Please design the round wall of the manipulator's base. It joins the base plate to the lid that carries the slewing column.

Take the top of the base plate as zero height and the slew axis as centre. The lid is 650 mm across and its underside is at 145 mm; the wall should end flush with its rim. Nine radial ribs, 8 mm thick, will be welded against the inside, one every 40° from 0°. At 180° a rectangular cable duct, 200 mm wide and 100 mm high, passes through the wall with its centre at 70 mm, and is welded in. It is cold-formed hollow section, EN 10219, with outer corners of 10 mm radius.

The column puts up to 9,600 N m of tilt and 2,200 N m of twist on the base. The hall is dry and dusty. We build 60 a year.

The wall is a ring of 650 mm outside diameter and 145 mm height, so it meets the lid's rim and fills the space under it. It is S235, which welds readily to its neighbours. At 60 a year a flat strip is laser-cut, rolled and closed by one seam; no tool is needed. The window takes 102 of the strip's 145 mm, and an open one would kink in the rolls, so its piece stays in on short tabs and is cut free once the seam is welded.

The wall is 8 mm thick. Tilt alone gives 9,600,000 / (π x 321² x 8) = 3.7 MPa in the full ring, so strength doesn't set the thickness.

The window is 102 mm high, which leaves 1 mm above and below the duct. It spans 37.4°, about 203 mm across at the inner face and 208 mm at the outer, so the gap widens outward for the weld. Its edges lie at 161.3° and 198.7°. The ribs at 160° and 200° therefore stand right beside the opening, about 3 mm from it, and support the wall where it is cut.

The duct needs that room. The section's sizes may run 0.8% over, to 201.6 x 100.8 mm, and an opening of 201.2 x 100.4 mm would be 0.4 mm too small for it each way. This one still leaves it 0.6 mm above and below and 0.8 mm at each side. The window's corners have 8 mm radius. Square ones would leave gaps of about 6 mm at the duct's round corners, too wide for a sound weld; these leave under 3 mm at the inner face.

The model, in build123d:

```python
"""Base drum."""

from build123d import *

CENTRE = [(0, 0)]
FLOOR_T = 20
BASE_T = 20
DRUM_D = 650
DRUM_T = 8
DRUM_H = 145
DRUM_Z = FLOOR_T + BASE_T
DUCT_Z = 110
WINDOW_ANGLE = 18.7
WINDOW_H = 102  # takes a duct that is 0.8% over size
WINDOW_R = 8


def boss(d, z0, z1, at=CENTRE, on=Plane.XY, mode=Mode.ADD):
    with Locations(*[on.location * Pos(x, y, (z0 + z1) / 2) for x, y in at]):
        Cylinder(d / 2, abs(z1 - z0), mode=mode)


def holes(d, z0, z1, at=CENTRE, on=Plane.XY):
    boss(d, z0, z1, at, on, Mode.SUBTRACT)


with BuildPart() as p:
    boss(DRUM_D, 0, DRUM_H)
    holes(DRUM_D - 2 * DRUM_T, 0, DRUM_H)
    with BuildSketch(Plane.XZ.rotated((0, 0, 180 - WINDOW_ANGLE))):
        with Locations((DRUM_D / 2, DUCT_Z - DRUM_Z)):
            Rectangle(4 * DRUM_T, WINDOW_H)
    revolve(axis=Axis.Z, revolution_arc=2 * WINDOW_ANGLE, mode=Mode.SUBTRACT)
    # the window's corners are the shortest straight edges: they run through the wall
    fillet(p.edges().filter_by(GeomType.LINE).group_by(SortBy.LENGTH)[0], WINDOW_R)

result = p.part
```
